Two rods push up the inner mast of a forklift, 1,450 mm per stroke. Your job is the rod alone. The gland's bush and wiper will be bought to suit its diameter.

Zero is the piston's upper shoulder, on which the rod stands.
- The piston has an M16 stud, 24 mm long, and runs in a 35 mm bore.
- At 1,572.5 mm the rod pushes on a spherical washer, 24 mm across. A shoulder screw with an M10 thread, 16 mm long, ties the two together and seats on the rod's end.

The load is pure thrust, 16.4 kN at the relief valve. At full stroke the cylinder is last steadied by a collar 1,640 mm below the rod's top. The rod slides through a dry bush and a wiper several hundred times a day in warehouse dust. Need: 400 a year.

Buckling sets the diameter. With 1,640 mm between supports, a 30 mm rod stands π² x 210,000 x 39,761 / 1,640² = 30.6 kN, 1.9 times the load at relief. A 25 mm rod would stand 14.8 kN and fail. In the 35 mm bore, 30 mm still leaves 2.5 mm all round. Clearances and chamfers on piston and gland take 1.1 mm of that, so the piston stops against the gland on a ring 1.4 mm wide, from 31.1 to 33.9 mm across. At relief it bears 16,400 / 143 = 115 MPa, which ductile iron stands.

The surface must survive dust and a dry bush, so I use ready-made hardened and chromed rod. The running surface then needs no work beyond a chamfer at its top. The rod is sawn a little long, both ends are faced square to 1,572.5 mm, and both are tapped through the softer core.

The gland goes on over the rod's top, and a sharp edge there would cut the wiper's lip, which is about 0.6 mm tighter than the rod. So that edge has a ground chamfer, 3 mm long at 20° to the axis, with its corners polished round. This leaves an end face 27.8 mm across, small enough to enter the lip and enough for the 24 mm washer.

The lower thread is M16, 28 mm deep for the 24 mm stud, so the piston's shoulder closes on the rod's end before the stud bottoms. The upper one is M10, 20 mm deep for 16 mm of thread. Thrust passes from face to face at both ends, and the threads only hold the parts together.

The model, in CadQuery:

```python
"""Piston rod."""

import math
import cadquery as cq

PITCH = {3: 0.5, 4: 0.7, 5: 0.8, 6: 1, 8: 1.25, 10: 1.5, 12: 1.75, 16: 2}
BOX_TOP = 270
RAISED = 180
INNER_Z = 60 + RAISED
INNER_LENGTH = 1970
INNER_TOP = INNER_Z + INNER_LENGTH
ROD_D = 30
FOOT_T = 20
RAM_Z = BOX_TOP + FOOT_T
RAM_BASE_H = 100
PISTON_H = 40
PISTON_Z = RAM_Z + RAM_BASE_H + RAISED
SOCKET_FLOOR = 19


def tan(degrees):
    return math.tan(math.radians(degrees))


def turned(profile):
    """A turned piece from half of its section, corners (r, z), revolved about z."""
    return cq.Workplane("XZ").polyline(profile).close().revolve(360, (0, 0), (0, 1))


def tapped(thread, depth):
    """A tapped hole with its point, down from the origin: tapped that deep and drilled three pitches further."""
    pitch = PITCH[thread]
    core, floor = round(thread - pitch, 1) / 2, -depth - 3 * pitch
    return turned([(0, 0), (thread / 2, 0), (thread / 2, -depth), (core, -depth),
                   (core, floor), (0, floor - core / tan(59))])


PISTON_STUD = (16, 24)
PISTON_TOP = PISTON_H + 0.5
ROD_SCREW = (12, 30, 10, 16)
BALL_SEAT_H = 8
PISTON_ROD_Z = PISTON_Z + PISTON_TOP
ROD_TOP = INNER_TOP - SOCKET_FLOOR - BALL_SEAT_H
PISTON_ROD_LENGTH = ROD_TOP - PISTON_ROD_Z
ROD_CHAMFER = (3, 20)  # length, and angle to the axis: it leads the rod into the wiper; ground, its corners polished round


def make_piston_rod():
    length, angle = ROD_CHAMFER
    rod = turned([(0, 0), (ROD_D / 2, 0), (ROD_D / 2, PISTON_ROD_LENGTH - length),
                  (ROD_D / 2 - length * tan(angle), PISTON_ROD_LENGTH), (0, PISTON_ROD_LENGTH)])
    stud_hole = tapped(PISTON_STUD[0], PISTON_STUD[1] + 4).rotate((0, 0, 0), (1, 0, 0), 180)
    screw_hole = tapped(ROD_SCREW[2], ROD_SCREW[3] + 4).translate((0, 0, PISTON_ROD_LENGTH))
    return rod.cut(stud_hole).cut(screw_hole)


result = make_piston_rod()
```
